An outlet needs a lid that a spring shuts, 40,000 a year, exposed to splashes and gloved hands. Datum: centre of the outlet's mouth; z outward, x toward the plug's keyway.

The barrel is 62.8 across, with a keyway bulge 11.2 wide reaching x 37.3. A foam seal, 2 mm thick, goes between lid and rim and should be squeezed to 1.4. The hinge pin, 3 mm, runs along y at x -37.8, z -5.6, between lugs 36.6 apart.

Round the pin sits a coil spring, 11.6 across and 28.8 long. Its free leg points forward and turns the lid with 225 Nmm shut and 465 Nmm open. Its fixed leg, 1.6 thick, runs back from the coil to z -15.6 at x -32.8, y 13.6, and leans on the housing. The lid must stop at 110 degrees against a face on the housing, 5.8 from the pin toward the barrel. With a plug in, the lid rests on it and must catch the lug on its keyway side. A rating label goes on the front.

The lid is moulded in flame-retardant PA6, which wears well on a steel pin. Its outline follows the barrel and runs out to a blunt tab over the keyway, 78 from the pin. The spring there resists with 225 / 78 = 2.9 N at first and 6 N when open.

The top is 2.6 thick, with its inner face 1.4 above the rim, which sets the seal's squeeze. A skirt 1.5 thick overlaps the barrel by 2, with a gap of 0.4, and sheds water.

The hinge end is a hood, 35.6 wide, that covers the spring between two 3 mm cheeks. The spring's leg bears on its inner wall. The hood's lower edge is the heel: it swings round and meets the housing's face at 110 degrees. An unbroken heel strikes the spring's fixed leg at 97 and traps it against the housing, so the lid stops 13 degrees short. The heel therefore has a notch for that leg, through the hood's outer wall from y 12 to the cheek at 14.8, and 3 high from the lower edge. At 110 degrees the leg takes up 1.8 of that height.

A hook 12 wide reaches 6 behind the mouth to hold the plug's lug. The middle is raised by 0.8 for the label and hollowed behind, to keep the wall even. There is a small nib on the lower edge.

CAD program (build123d, mm):

```python
"""Blue lid."""

from math import acos, cos, radians, sin
from build123d import *

DRAFT = 0.6
PIN_PLAY = 0.3
CUT = Mode.SUBTRACT
FOAM_SET = 1.4


class BLUE:
    """The blue outlet's radii."""
    collar, keyway = 29.6, 35.5


BARREL = 1.8
SKIRT_Z, SKIRT_GAP, SKIRT_T, LID_TOP, LID_FIELD = -2, 0.4, 1.5, 4, 0.8
NIB_D, NIB_OUT = 4, 1.3
HINGE_Z = -5.6
HINGE_D = 3
HINGE_L = 42
KNUCKLE_W, KNUCKLE_R, CHEEK, LID_OPEN = 35.6, 8.2, 3, 110
SPRING_WIRE = 1.6
SPRING_R = 5
SPRING_OUT = SPRING_R + SPRING_WIRE / 2


def slab(w, h, r, z0, z1, at=((0, 0),), draft=DRAFT, mode=Mode.ADD):
    """Rounded rectangles on z0, extruded to z1 and narrowing by the draft."""
    with BuildSketch(*[Plane((x, y, z0), (1, 0, 0), (0, 0, z1 - z0)) for x, y in at]) as outline:
        RectangleRounded(w, h, r) if r else Rectangle(w, h)
    for face in outline.sketch.faces():
        extrude(face, abs(z1 - z0), taper=draft, mode=mode)


def post(d, z0, z1, at=((0, 0),), draft=DRAFT, mode=Mode.ADD):
    """Round bosses or cored holes, d across on z0 and narrowing toward z1."""
    with BuildSketch(*[Plane((x, y, z0), (1, 0, 0), (0, 0, z1 - z0)) for x, y in at]) as outline:
        Circle(d / 2)
    extrude(outline.sketch, abs(z1 - z0), taper=draft, mode=mode)


def hinge_x(o):
    return -(o.collar + BARREL + SPRING_OUT + 0.6)


def lid_outline(o, over, z):
    """A circle round the barrel, drawn out to a blunt tab over the keyway."""
    r, nose = o.collar + BARREL + over, 13.6 + over
    centre = o.keyway + BARREL + 0.7 + over - nose
    angle = acos((r - nose) / centre)
    a, b = (r * cos(angle), r * sin(angle)), (centre + nose * cos(angle), nose * sin(angle))
    with BuildSketch(Plane.XY.offset(z)) as outline:
        with BuildLine():
            ThreePointArc(a, (-r, 0), (a[0], -a[1]))
            Line((a[0], -a[1]), (b[0], -b[1]))
            ThreePointArc((b[0], -b[1]), (centre + nose, 0), b)
            Line(b, a)
        make_face()
    return outline.sketch


o = BLUE

x, opened = hinge_x(o), radians(LID_OPEN)
heel = HINGE_Z - (SPRING_OUT + 0.05 + KNUCKLE_R * cos(opened)) / sin(opened)
with BuildPart() as knuckle:  # a hood over the spring, whose heel is the open stop
    with BuildSketch(Plane.XZ) as side:
        Polygon((x - KNUCKLE_R, heel), (x - 5, heel), (x - 2, HINGE_Z - 4.4), (x + 3.4, HINGE_Z - 4.4), (x + SPRING_OUT, SKIRT_Z), (x + 12, SKIRT_Z),
                (x + 12, LID_TOP), (x - KNUCKLE_R, LID_TOP), (x - KNUCKLE_R - 0.1, SKIRT_Z), align=None)
        fillet(side.vertices().group_by(Axis.Y)[-1].sort_by(Axis.X)[0], 5.8)
    extrude(amount=KNUCKLE_W, both=True)
    with BuildSketch(Plane((x, 0, SKIRT_Z))):
        Rectangle(30, KNUCKLE_W)
    extrude(amount=10, both=True, taper=DRAFT, mode=Mode.INTERSECT)
    with BuildPart(mode=CUT) as pocket:
        slab(2 * SPRING_OUT + 0.9, KNUCKLE_W - 2 * CHEEK, 0, HINGE_Z - 5, LID_TOP - 2, [(x - 0.35, 0)])
        fillet(pocket.edges().group_by(Axis.Z)[-1].sort_by(Axis.X)[0], 4)
        # Notch in the heel, which clears the spring's fixed leg when the lid is open
        slab(4, 2.8, 0, HINGE_Z - 5, heel + 3, [(x - 8, KNUCKLE_W / 2 - CHEEK - 1.4)])
with BuildPart() as lid:
    extrude(lid_outline(o, SKIRT_GAP + SKIRT_T, SKIRT_Z), LID_TOP - SKIRT_Z, taper=DRAFT)
    fillet(lid.edges().group_by(Axis.Z)[-1], 2)
    add(knuckle.part)
    if o is BLUE:  # a nib under the rim
        post(NIB_D, SKIRT_Z, LID_TOP - 2.2, [(0, NIB_D / 2 - NIB_OUT - o.collar - BARREL - SKIRT_GAP - SKIRT_T)])
    # Raised field in two rings
    post(2 * (o.collar - 2), LID_TOP, LID_TOP + LID_FIELD / 2, draft=60)
    post(2 * (o.collar - 8), LID_TOP + LID_FIELD / 2, LID_TOP + LID_FIELD, draft=60)
    extrude(lid_outline(o, SKIRT_GAP, SKIRT_Z), FOAM_SET - SKIRT_Z, taper=DRAFT, mode=CUT)
    post(2 * (o.collar - 7), FOAM_SET, FOAM_SET + LID_FIELD, draft=60, mode=CUT)
    # Hook that holds the plug's lug
    slab(3, 12, 1, FOAM_SET, -6, [(o.collar - 3.7, 0)])
    with Locations((x, 0, HINGE_Z)):
        Cylinder((HINGE_D + PIN_PLAY) / 2, HINGE_L, rotation=(90, 0, 0), mode=CUT)

result = lid.part
```
